Water at 20 bar and 290 litres a minute runs through this pipe to the nozzle of a firefighting drone. Each end stands in a weldable aluminium fitting with a socket of 40.3 mm bore, 35 mm deep; the sockets' floors are 1,104 mm apart. One clamp holds the pipe 138 mm from its rear end, and the rest sticks out freely with 0.3 kg of fitting and nozzle at its tip. At the rear socket's mouth a hanging hose bends it with 27 N m. Weight counts, as the pipe is flown; 50 a year.

The sockets ask for a 40 mm outside diameter, which leaves 0.3 mm to slide in before welding. The wall is what I choose: 1.5 mm of 6061-T6. At 20 bar the hoop stress is 2.0 N/mm² x 18.5 / 1.5 = 25 MPa. The hose's moment adds 27,000 / 1,683 mm³ = 16 MPa lengthwise. Both stay far under the roughly 100 MPa that is left where welding has softened the tube.

The long free end is no problem either: with its water and the nozzle it bends the tube at the clamp with about 10 N m, or 6 MPa.

The 37 mm bore slows the water to 4.5 m/s, so little pressure is lost. The tube weighs about 0.54 kg. It is stock, sawn square to 1,104 mm, with no holes to weaken or leak.

CAD program (build123d, mm):

```python
"""Lance tube."""

from build123d import *

LANCE_D = 40
LANCE_WALL = 1.5
TIP_Y = 1380
ELBOW_FRONT = 58
VALVE_L = 104
UNION_L = 62
SOCKET_L = 35
NOZZLE_L = 60


def at(point, z=(0, 0, 1), x=None):
    """A place with its z along a direction."""
    return Location(Plane(point, x_dir=x, z_dir=z))


X = Vector(1, 0, 0)
CUT = Mode.SUBTRACT
UNION_Y = ELBOW_FRONT + VALVE_L
NOZZLE_Y = TIP_Y - NOZZLE_L
LANCE_START = UNION_Y + UNION_L - SOCKET_L
LANCE_L = NOZZLE_Y - UNION_L + SOCKET_L - LANCE_START


def rod(points, along, d, length, mode=Mode.ADD):
    """Round bosses, or holes, that run from each point along a direction."""
    with Locations(*[at(p, along) for p in points]):
        Cylinder(d / 2, length, align=(Align.CENTER, Align.CENTER, Align.MIN), mode=mode)


def holes(points, along, d, depth):
    rod(points, along, d, depth, CUT)


def tube(d, wall, length):
    rod([(0, 0, 0)], X, d, length)
    holes([(0, 0, 0)], X, d - 2 * wall, length)


with BuildPart() as part:
    tube(LANCE_D, LANCE_WALL, LANCE_L)

result = part.part
```
